Please design the large wheel of a spur gear pair that turns a drone's rotor at one seventh of the motor's speed.

The pinion is given: 11 teeth, module 0.35, 20 degrees, profile shift +0.35, nylon. Its axis is 15.4 mm from the rotor's. With z = 0 on the wheel's lower face, the pinion has full teeth from z -0.1 to 2.7.

The wheel sits on the lower end of a steel shaft, 2.0 mm across with a knurl rolled on it, from z 0 up to a collar at z 3.7 that stops it. A fixed bracket hangs above, down to z 4.0, and the housing floor is at z -4.3.

The rotor turns at up to 4,650 rpm, and the torque peaks at 8 mN m. The housing is nearly closed and gets no grease after assembly. We need 400,000 a year, and every gram has to be flown.

One seventh of the speed means 77 teeth. The given centres equal 0.35 x (11 + 77) / 2 = 15.4 mm, so the wheel takes a shift of -0.35 to match the pinion. Its teeth are thinned by 0.05 mm for backlash.

Acetal slides well against nylon without grease, and moulding gives finished teeth at this number. The peak tooth force is 8 / 13.5 = 0.6 N. On a face of 1.8 mm that is about 1 N/mm² before the tooth's form factor, so the face can stay narrow and still lie within the pinion's full teeth.

To save weight, the web behind the 1 mm rim is only 1 mm thick, with six 6.8 mm holes that leave spokes of 1.1 mm. The hub rises to 3.7 mm to meet the collar and lengthen the grip. Its bore is 1.965 mm, 0.035 under the knurl's blank, and opens in a lead-in on the side where the shaft enters.

CAD program (CadQuery, mm):

```python
"""Main gear."""

import math
import cadquery as cq

LEAD_IN = 0.3
DRAFT = 1.0
MODULE = 0.35
GEAR_TEETH = 77
SHIFT = 0.35
BACKLASH = 0.05
GEAR_FACE = 1.8
GEAR_HUB = (4.6, 3.7)
SHAFT_D = 2
KNURL_GRIP = 0.035  # a bore is this much under the blank of its knurl


def slope(angle):
    return math.tan(math.radians(angle))


def post(d, z0, z1, draft):
    """A boss, pin or cored hole of diameter d at z0; it widens by the draft toward z1."""
    height = abs(z1 - z0)
    return cq.Workplane(
        obj=cq.Solid.makeCone(
            d / 2, d / 2 + height * slope(draft), height, cq.Vector(0, 0, z0), cq.Vector(0, 0, z1 - z0)
        )
    )


def gear_outline(teeth, shift):
    """Involute teeth of 20 degrees, the first of them on +x."""
    pitch = MODULE * teeth / 2
    base = pitch * math.cos(math.radians(20))
    tip, root = pitch + MODULE * (1 + shift), pitch - MODULE * (1.25 - shift)

    def involute(r):
        a = math.acos(min(base / r, 1))
        return math.tan(a) - a

    def half(r):
        thickness = MODULE * (math.pi / 2 + 2 * shift * slope(20)) - BACKLASH
        return thickness / (2 * pitch) + involute(pitch) - involute(r)

    def at(r, hand, n):
        a = 2 * math.pi * n / teeth + hand * half(r)
        return r * math.cos(a), r * math.sin(a)

    middle = (root + tip) / 2
    outline = cq.Workplane("XY").moveTo(*at(root, -1, 0))
    for k in range(teeth):
        if k:
            outline = outline.lineTo(*at(root, -1, k))
        outline = (
            outline.threePointArc(at(middle, -1, k), at(tip, -1, k))
            .lineTo(*at(tip, 1, k))
            .threePointArc(at(middle, 1, k), at(root, 1, k))
        )
    return outline.close()


bore = cq.Workplane("XY").circle((SHAFT_D - KNURL_GRIP) / 2).extrude(GEAR_HUB[1])
windows = cq.Workplane("XY").polarArray(7.9, 0, 360, 6).circle(6.8 / 2).extrude(1)

result = (
    gear_outline(GEAR_TEETH, -SHIFT)
    .extrude(GEAR_FACE)
    .cut(post(23.8, GEAR_FACE, 1, -2))
    .union(post(GEAR_HUB[0], GEAR_HUB[1], 0, DRAFT))
    .cut(windows)
    .cut(bore)
    .cut(post(SHAFT_D - KNURL_GRIP, GEAR_HUB[1] - LEAD_IN, GEAR_HUB[1], 30))
)
```
